Design the link that takes a servo's motion to the next piece of a robot's leg. The servo carries a 20 mm disc at each end of its output axis, with outer faces 50 mm apart. Each disc has four M3 threads on a 14 mm circle, one pair in line with the leg, and a central screw with a 5.6 mm head that goes in last. Only one disc drives, with up to 1.62 N m at stall; the other turns freely and can float 0.4 mm along the axis.

The next piece is a 2 mm sheet whose face lies 27.5 mm from the axis and square to the leg. It has four M3 clearance holes at 45° on a 14 mm circle. On the same circle, in line with the servo's axis, it has a 2 mm pin on one side and a 2.1 mm hole on the other. Between the discs, the case's near corners sweep a radius of 14 mm. The joint works indoors, and 3,000 links are needed a year.

The link must straddle both discs, yet all the torque enters at one of them. Half of the back then works in torsion. At 20 mm wide and 2 mm thick, with 17.9 mm left beside the pin's hole, where the clamped screws end, shear is 3 × 1620 / (17.9 × 2²) = 68 MPa. That equals 118 MPa in tension, against about 190 MPa yield for 5052-H32. A 1.5 mm sheet would reach 209 MPa and bend.

So it is a U of 2 mm sheet, laser cut with two bends of 2 mm inside radius. Inside it is 50.4 mm wide: it slides over the discs, and the floating one takes up the 0.4 mm. The arms end in a 10 mm radius that matches the discs. An 8 mm bore in each lets the central screw's head through after the link is on.

The back has four 3.4 mm holes, a pressed dowel's seat and a 2.1 mm hole opposite. The last two are made in a jig after bending, since they set the leg's alignment.

The model, in FreeCAD:

```python
"""Fork."""

import math
import FreeCAD as App
import Part
from FreeCAD import Vector

GROUP_BORE, GROUP_CIRCLE = 8, 14
BOLT_HOLE = 3.4
GROUP_HOLE = 3.2  # ISO 273 fine for M3
DOWEL_SEAT = 1.98
DOWEL_HOLE = 2.1
FORK_DOWEL = (GROUP_CIRCLE / 2, 0)
SHEET, BRACKET_W = 2, 20  # a fork's web carries the whole stall torque in torsion
DISC_SPAN, FORK_PLAY = 50, 0.4  # over horn and idler as the fork slides on; the idler then follows its screws outward
FORK_SPAN, FORK_REACH = DISC_SPAN + FORK_PLAY + 2 * SHEET, 27.5  # over the arms; from the back to the pivot
LEAD_IN = 0.3


def ring(start=0):
    """The four screw places of a hole group."""
    turns = [math.radians(start + 90 * k) for k in range(4)]
    return [(GROUP_CIRCLE / 2 * math.cos(a), GROUP_CIRCLE / 2 * math.sin(a)) for a in turns]


def hole_group(height):
    """The bore and its four screw holes, along x through both arms."""
    places = [(0, 0, GROUP_BORE)] + [(y, z, GROUP_HOLE) for y, z in ring()]
    return [
        Part.makeCylinder(d / 2, 2 * FORK_SPAN, Vector(-FORK_SPAN, y, height + z), Vector(1, 0, 0))
        for y, z, d in places
    ]


def bolt_group(hole, dowel):
    """What is cut from a sheet on z = 0 that is bolted to another: four holes, its dowel's seat, and opposite that the hole for the other's dowel."""
    group = [Part.makeCylinder(hole / 2, SHEET, Vector(x, y, 0)) for x, y in ring(45)]
    for way, d in ((1, DOWEL_SEAT), (-1, DOWEL_HOLE)):
        x, y = way * dowel[0], way * dowel[1]
        lead_in = Part.makeCone(d / 2 + LEAD_IN, d / 2, LEAD_IN, Vector(x, y, 0))
        seat = Part.makeCylinder(d / 2, SHEET - LEAD_IN, Vector(x, y, LEAD_IN))
        group.append(lead_in.fuse(seat))
    return group


def u_section(span, height, thickness):
    """A bent U that stands on z = 0."""

    def side(x, z, r):
        """One side of the sheet, from -x down, across and up to x."""
        way = math.copysign(1, x)
        k = r * (1 - math.sqrt(0.5))
        return [
            Part.LineSegment(Vector(-x, 0, height), Vector(-x, 0, z + r)),
            Part.Arc(Vector(-x, 0, z + r), Vector(-x + way * k, 0, z + k), Vector(-x + way * r, 0, z)),
            Part.LineSegment(Vector(-x + way * r, 0, z), Vector(x - way * r, 0, z)),
            Part.Arc(Vector(x - way * r, 0, z), Vector(x - way * k, 0, z + k), Vector(x, 0, z + r)),
            Part.LineSegment(Vector(x, 0, z + r), Vector(x, 0, height)),
        ]

    outer = span / 2
    inner = outer - thickness
    curves = side(outer, 0, 2 * thickness)
    curves.append(Part.LineSegment(Vector(outer, 0, height), Vector(inner, 0, height)))
    curves += side(-inner, thickness, thickness)
    curves.append(Part.LineSegment(Vector(-inner, 0, height), Vector(-outer, 0, height)))
    return Part.Face(Part.Wire([c.toShape() for c in curves]))


def arm_outline(width, height):
    """An arm of a U seen along x, with its two free corners rounded."""
    r = width / 2
    low_left, low_right = Vector(0, -r, -height), Vector(0, r, -height)
    left, right = Vector(0, -r, height - r), Vector(0, r, height - r)
    curves = [
        Part.LineSegment(low_left, low_right),
        Part.LineSegment(low_right, right),
        Part.Arc(right, Vector(0, 0, height), left),
        Part.LineSegment(left, low_left),
    ]
    return Part.Face(Part.Wire([c.toShape() for c in curves]))


height = FORK_REACH + BRACKET_W / 2

# the bent sheet is oversize; the outline trims it to width and height
sheet = u_section(FORK_SPAN, height + SHEET, SHEET)
sheet.translate(Vector(0, -BRACKET_W, 0))
sheet = sheet.extrude(Vector(0, 2 * BRACKET_W, 0))

outline = arm_outline(BRACKET_W, height)
outline.translate(Vector(-FORK_SPAN, 0, 0))
outline = outline.extrude(Vector(2 * FORK_SPAN, 0, 0))

fork = sheet.common(outline)
fork = fork.cut(hole_group(FORK_REACH))
fork = fork.cut(bolt_group(BOLT_HOLE, FORK_DOWEL))

result = fork.removeSplitter()
Part.show(result)
```
